A gearmotor on top of an axle beam steers two wheels of a field rover through a crank and two tie rods. The crank is yours; 4 a year.

Datum: the shaft's axis and the beam's underside, z up, x toward the rover's middle. The 20 mm shaft points down, with a shoulder at z = 20, a 6 x 6 x 32 key and an M8 thread in its end at z = -15. It comes through a 42 mm bore in the beam and, above z = 12, a 36 mm recess in the gearbox.

The rods' balls, bored 8 mm, sit at x = 62, y = ±30, with their lower faces at z = -4. Two fixed 10 mm pins hang down to z = -15 on a radius of 32 mm, 55.5° either side of x. They must stop the crank at 25.5°. A battery passes at z = -28.5.

Torque is 43 N m, 80 at peak, and reverses.

At peak the key presses with 80 / 0.010 = 8,000 N on about 2.5 x 26 mm, or 123 MPa, and it reverses. The stop pins also hit the flanks. Both call for steel: C45, milled, with a reamed bore and a broached keyway, then zinc plated.

The hub is 36 mm long, from the shaft's shoulder to 1 mm past its end, so a washer and end screw clamp it. That takes the whole key. At 34 mm across it clears the recess by 1 mm all round.

The arm is a 12 mm plate whose top lies at z = -4, right under the balls, with M8 threads through it for their screws. The end screw's head still clears the battery.

The pins set the neck's width: 32 × sin 30° = 16 mm, less the pin's radius of 5, leaves 11 mm each side, so 22 mm. Its bending stress is at most 80,000 / 968 mm³ = 83 MPa. Radii of 7 mm ease the corners at hub and head.

The model, in CadQuery:

```python
"""Crank. Its underside lies on z = 0, which is 16 mm below the beam's underside."""

import cadquery as cq

EDGE = 0.5  # lead-in chamfer
ARM_T = 12
ARM_END_R = 11
CRANK_R, CRANK_SPREAD, CRANK_NECK = 62, 30, 22
CRANK_HUB_D, CRANK_HUB_L, CRANK_BLEND = 34, 36, 7
STEER_SHAFT_D, STEER_KEY = 20, (6, 32, 3.5, 2.8)
SIDES = (-1, 1)


def crank_arm():
    head = (
        cq.Workplane("XY")
        .center(CRANK_R, 0)
        .rect(2 * ARM_END_R, 2 * (CRANK_SPREAD + ARM_END_R))
        .extrude(ARM_T)
        .edges("|Z")
        .fillet(CRANK_BLEND - 1)
    )
    neck = cq.Workplane("XY").box(CRANK_R, CRANK_NECK, ARM_T, centered=(False, True, False))
    return (
        cq.Workplane("XY")
        .circle(CRANK_HUB_D / 2)
        .extrude(ARM_T)
        .union(neck)
        .union(head)
        .edges("|Z")
        .filter(lambda e: abs(abs(e.Center().y) - CRANK_NECK / 2) < 0.01)
        .fillet(CRANK_BLEND)
    )


hub = cq.Workplane("XY").circle(CRANK_HUB_D / 2).extrude(CRANK_HUB_L)
keyway = cq.Workplane("XY").box(
    STEER_SHAFT_D / 2 + STEER_KEY[3], STEER_KEY[0], CRANK_HUB_L, centered=(False, True, False)
)

result = (
    crank_arm()
    .union(hub)
    .faces(">Z")
    .workplane(origin=(0, 0, 0))
    .cskHole(STEER_SHAFT_D, STEER_SHAFT_D + 2 * EDGE, 90)
    .cut(keyway)
    .faces(">Z")
    .workplane(origin=(0, 0, 0))
    .pushPoints([(CRANK_R, s * CRANK_SPREAD) for s in SIDES])
    .hole(8)
)
```
